Plastic dust must stay out of a miniature ball carriage, and its grease inside. Design the wiping layer for one end. Widths are from the mid-plane, heights from the bed.

It is bonded to a 0.3 mm steel plate, 19.4 wide, from 2.2 to 9.6 high, with a window 10 wide and up to 7 high.

The rail is 9 x 6.5, its long edges chamfered 0.3 mm. Each side has a groove for 1.588 mm balls centred at ±4.75, 4.2 up, and in its root a slot 0.6 high with its floor at 3.35. Screw recesses in the rail's top have 0.1 mm chamfers, its ends 0.2 mm.

Screws at ±5, 8.2 up, have heads 2.5 x 1 that must bear on the steel. A 1.6 mm grease hole sits at the middle, 8.2 up.

The whole carriage may drag at most 2 N, with two seals. At most 1.5 mm thick; 0 to 70 °C, greased. Quantity: 100,000 a year.

The seal must touch the rail everywhere yet hardly drag. Nitrile rubber stands the grease and the temperature, and is pressed straight onto the primed steel plate in a heated mould.

The layer is 0.8 mm thick. A solid edge would press hard on the rail, so a groove 0.45 mm deep behind the edge leaves a free lip 0.25 mm thick. It leans outward at 15 degrees and overlaps the rail by 0.05 mm, following top, sides and ball grooves. The overlap is smaller than the chamfers at the screw recesses and rail ends, so the lip rides over them. The drag remains to be tested.

Small tabs fill the rail's slots with 0.05 mm of clearance: they block dust there without rubbing.

Holes of 2.5 mm let the screw heads through to the steel, so no rubber is clamped under them. The grease hole matches the plate's 1.6 mm. Two small pips stand on the outer face.

The part in CadQuery (millimetres):

```python
"""End seal. The face that is bonded to the core, its steel plate, is z = 0."""

import math

import cadquery as cq

RAIL_W = 9
RAIL_H = 6.5
RAIL_EDGE = 0.3
SLOT_X, SLOT_W, SLOT_R = 3.35, 0.6, 0.1  # floor, width and corners of the slot in the ball groove's root
BALL_D, BALL_X, BALL_Y = 1.588, 4.75, 4.2  # the loaded row
TURN_R = 1.5
TURN_X = BALL_X + TURN_R
SEAL_T = 0.8
CAP_W = 19.4
CAP_TOP = 9.6
CAP_BOTTOM = 2.2
CAP_EDGE = 0.5
PORT_Y = 8.2
SEAL_PORT_D = 1.6
NOTCH_W = 2.2
NOTCH_DEPTH = 0.1
LIP_GROOVE, GROOVE_DEPTH, GROOVE_ANGLE = 0.8, 0.45, 40  # the groove that frees the lip; its rim stands 0.8 off the rail
LIP_T, LIP_ANGLE, LIP_SQUEEZE, TAB_GAP = 0.25, 15, 0.05, 0.05  # the lip leans outward, at this angle to the rail
PIP_X, PIP_Y, PIP_D, PIP_H = 8.1, 6.4, 1, 0.25
SCREW_X = 5
HEAD_D = 2.5
SEAT_D = 2.6


def pair(x, y):
    return [(x, y), (-x, y)]


def rail_window(gap):
    """Corners of the rail's chamfered section, grown by this gap on every side."""
    x, y = RAIL_W / 2 + gap, RAIL_H + gap
    c = RAIL_EDGE + gap * (2 - math.sqrt(2))
    return [
        (x, y - c), (x - c, y), (c - x, y), (-x, y - c),
        (-x, c - y), (c - x, -y), (x - c, -y), (x, c - y),
    ]


def rail_plug(depth, top_gap, bottom_gap):
    """The rail's section, from the seal's outer face down to this depth."""
    return (
        cq.Workplane("XY", origin=(0, 0, SEAL_T - depth))
        .polyline(rail_window(bottom_gap)).close()
        .workplane(offset=depth)
        .polyline(rail_window(top_gap)).close()
        .loft(ruled=True)
    )


def lip_room(gap):
    """The rail's section, raceways and all, with this gap at the seal's outer face, and widening toward its core."""
    spread = SEAL_T * math.tan(math.radians(LIP_ANGLE))
    top_d = BALL_D - 2 * gap
    bottom_d = top_d - 2 * spread
    raceway = (
        cq.Workplane("XY")
        .moveTo(TURN_X, BALL_Y).slot2D(2 * TURN_R + bottom_d, bottom_d)
        .workplane(offset=SEAL_T)
        .moveTo(TURN_X, BALL_Y).slot2D(2 * TURN_R + top_d, top_d)
        .loft(ruled=True)
    )
    return rail_plug(SEAL_T, gap, gap + spread).cut(raceway).cut(raceway.mirror("YZ"))


# The outline, the same as the steel plate's
seal = (
    cq.Workplane("XY", origin=(0, CAP_BOTTOM, 0))
    .box(CAP_W, CAP_TOP - CAP_BOTTOM, SEAL_T, centered=(True, False, False))
    .edges("|Z").chamfer(CAP_EDGE)
)

# the groove behind the lip
groove_run = GROOVE_DEPTH * math.tan(math.radians(GROOVE_ANGLE))
groove = rail_plug(GROOVE_DEPTH, LIP_GROOVE, LIP_GROOVE - groove_run).cut(
    lip_room(LIP_T - LIP_SQUEEZE)
)
seal = seal.cut(groove).cut(lip_room(-LIP_SQUEEZE))

# tabs that shut the rail's slots
tab_x = SLOT_X + TAB_GAP
tab = (
    cq.Workplane("XY", origin=(tab_x, BALL_Y, SEAL_T - LIP_T))
    .box(BALL_X - (BALL_D - LIP_T) / 2 - tab_x, SLOT_W - 2 * TAB_GAP, LIP_T, centered=(False, True, False))
    .edges("|Z and <X").fillet(SLOT_R)
)
seal = seal.union(tab).union(tab.mirror("YZ"))

# notches round the screw heads and the port, open at the top
notches = (
    cq.Workplane("XY", origin=(0, 0, SEAL_T - NOTCH_DEPTH))
    .pushPoints(pair(SCREW_X, PORT_Y + SEAT_D / 2))
    .slot2D(2 * SEAT_D, SEAT_D, 90)
    .extrude(NOTCH_DEPTH)
)
port_notch = (
    cq.Workplane("XY", origin=(0, CAP_TOP, SEAL_T - NOTCH_DEPTH))
    .rect(NOTCH_W, 2 * (CAP_TOP - RAIL_H - LIP_T))
    .extrude(NOTCH_DEPTH)
)
seal = seal.cut(notches).cut(port_notch)

# the heads pass through to the core
heads = cq.Workplane("XY").pushPoints(pair(SCREW_X, PORT_Y)).circle(HEAD_D / 2).extrude(SEAL_T)
port = cq.Workplane("XY").moveTo(0, PORT_Y).circle(SEAL_PORT_D / 2).extrude(SEAL_T)
seal = seal.cut(heads).cut(port)

pip = cq.Workplane(
    obj=cq.Solid.makeCone(PIP_D / 2, PIP_D / 2 - PIP_H, PIP_H, cq.Vector(PIP_X, PIP_Y, SEAL_T))
)
seal = seal.union(pip).union(pip.mirror("YZ"))

result = seal
```
